Three of the switch's breaks have an arc chute: a stack of three steel plates in front of the jaw. Design the side piece that carries the plates, two to a chute, 240,000 a year.

The datum is the jaw's seat on its track, at the jaw's middle.

The plates are 0.8 mm thick and lie 26.6, 29.2 and 31.8 mm in front of the seat. On each side a tab, 4 mm wide and 1 mm long, starts 6.7 mm from the middle. The hood's wall slopes from 8.15 mm at the seat to 7.85 mm at the roof.

Along the blade the hood leaves at least 4.1 mm either way. Ribs of the base end 6 mm behind the seat, and the hood's roof is 34.1 mm in front of it. In the lower chutes a track fills the space behind the seat from 3.1 mm off the middle, on one side only.

The chute is put together outside and pushed in from behind. It meets the arc of 125 A at 690 V, and must insulate.

This piece must hold three plates apart beside an arc without conducting, so it is moulded in PA6-GF30 V0. At the roof, the space between the plates' edges and the hood is 1.15 mm. A flat cheek of 1 mm fits, and the tabs end flush with its outer face.

Each slot is 0.85 mm high for a 0.8 mm plate, but 3.96 mm long for a 4 mm tab. That light press holds the chute together while it is pushed into the hood. Between slots 1.75 mm of plastic remains.

The cheek is 40 mm high and stands between the base's ribs and the hood's roof with 0.1 mm of play, so it needs no fastener. It is 8 mm wide beside the blade. The foot narrows to 5.6 mm, which clears the track by 0.3 mm.

The track is on one side only, but I narrow both. The cheek is then symmetrical, and one simple two-plate mould serves all six places.

CAD program (build123d, mm):

```python
"""Chute cheek. Lines the hood, carries the plates by their tabs, and stands between the base and the hood's roof.

X runs forward from the jaw's seat and Y along the blade. The origin is in the cheek's mid-plane, 7.2 to the side of the jaw's middle.
"""

from build123d import *

JAW_W = 8
CHUTE_FOOT, CHUTE_TOP, CHUTE_WALL = -6, 34, 1
PLATE_T = 0.8
PLATE_TAB = 4
PLATE_RISES = (26.6, 29.2, 31.8)


def mirrored(half):
    """A symmetric run of points from its right half."""
    return [(-p[0], *p[1:]) for p in half[::-1]] + half


def outline(points):
    """A face through corners (u, v), rounded corners (u, v, r) or arcs (through u, v, to u, v)."""
    with BuildSketch() as sketch:
        with BuildLine():
            if all(len(p) < 4 for p in points):
                FilletPolyline([p[:2] for p in points], radius=[sum(p[2:]) for p in points], close=True)
            else:
                for a, b in zip(points, points[1:] + points[:1]):
                    if len(b) == 4:
                        ThreePointArc(a[-2:], b[:2], b[2:])
                    elif a[-2:] != b:
                        Line(a[-2:], b)
        make_face()
    face = sketch.face()
    return face if face.normal_at().Z > 0 else -face


with BuildPart() as cheek:
    with BuildSketch():
        add(outline([(v, u) for u, v in mirrored([(2.8, CHUTE_FOOT), (2.8, 0), (JAW_W / 2, 2), (JAW_W / 2, CHUTE_TOP)])]))
        with Locations([(rise, 0) for rise in PLATE_RISES]):
            Rectangle(PLATE_T + 0.05, PLATE_TAB - 0.04, mode=Mode.SUBTRACT)
    extrude(amount=CHUTE_WALL / 2, both=True)

result = cheek.part
```
